A hollow wooden model wheel has a pair of discs on each side, and needs something near its hub to hold the pairs apart and in line. Two of these parts do so, opposite each other. Dimensions are from the wheel's axis.

1. Each pair of discs is 5 mm thick. The inner faces of the pairs must stand 8.4 mm apart.
2. Every disc has two slots centred at radius 7.7 mm, each 2.6 mm radially and 4 mm across.
3. A 4 mm axle runs through the middle.
4. The discs are solid out to radius 10.3 mm and have spoke windows beyond; the part should not show through them.
5. Nothing may stand out of the wheel's outer faces.
6. If one side of the wheel skids, the pairs are twisted against each other with up to 300 N mm.
7. Customers glue it. 80,000 a year.

The part must do two jobs: space the discs and stop them turning on each other. One flat piece does both, with a body between the discs and a tab through each pair.

The body is 8.4 long and 7 wide. Its shoulders stand 1.5 out on each side of the 4 mm tabs, and the discs butt against them. Its corners reach radius 9.6, so it stays hidden behind the solid hub.

The tabs are 4.7 long in 5 mm of discs, so they end 0.3 below the outer face. They are 4.08 wide, to grip in all four discs.

Twist puts 300 / (2 x 7.7) = 19 N on each key. Halfway between the pairs that force has a lever of 4.2 to the tab's root, which bends it with 19 x 4.2 / (2.5 x 4.08² / 6) = 12 N/mm². Laser-cut 2.5 mm plywood carries that, and fits the 2.6 slots.

The part in build123d (millimetres):

```python
"""Wheel key, drawn flat about its own middle: y runs along the axle, and the face at z = 0 lies 6.45 from the wheel's axis."""

from math import atan2, cos, degrees, radians, sin
from build123d import *

T = 2.5  # the kit's plywood, sanded to within 0.1 and printed before it is cut
GRIP = 0.08  # each tab is so much wider than its slot is long: it grips on cut edges, whatever the sheet's thickness
LEAD_IN = 0.3
LEG_GAP = 21
WHEEL_CLEAR = 1.3
KEY_WIDTH = 4


def toward(p, length, angle):
    return p[0] + length * cos(radians(angle)), p[1] + length * sin(radians(angle))


def heading(p, q):
    return degrees(atan2(q[1] - p[1], q[0] - p[0]))


def along(p, q, s, out=0):
    """The point s along the edge from p to q, and out to its right: outside, where an outline runs anticlockwise."""
    return toward(toward(p, s, heading(p, q)), out, heading(p, q) - 90)


def outline(*points, mode=Mode.ADD):
    return Polygon(*points, align=None, mode=mode)


def tab(p, q, s, width, length=T):
    """A tab with lead-in chamfers that grips in a slot of that width, standing out of the edge from p to q."""
    a, b = s - (width + GRIP) / 2, s + (width + GRIP) / 2
    corners = [(a, -LEAD_IN), (a, length - LEAD_IN), (a + LEAD_IN, length), (b - LEAD_IN, length), (b, length - LEAD_IN), (b, -LEAD_IN)]
    outline(*(along(p, q, *corner) for corner in corners))


def tabs(places, angle, width, length=T):
    """Tabs that stand out from these places toward that angle."""
    for place in places:
        tab(place, toward(place, 1, angle + 90), 0, width, length)


def tread_span(gap):
    return gap - 2 * WHEEL_CLEAR - 4 * T


gap = LEG_GAP

span = tread_span(gap)
with BuildPart() as part:
    with BuildSketch():
        Rectangle(KEY_WIDTH + 3, span)
        tabs([(0, span / 2)], 90, KEY_WIDTH, 2 * T - LEAD_IN)
        tabs([(0, -span / 2)], -90, KEY_WIDTH, 2 * T - LEAD_IN)
    extrude(amount=T)

result = part.part
```
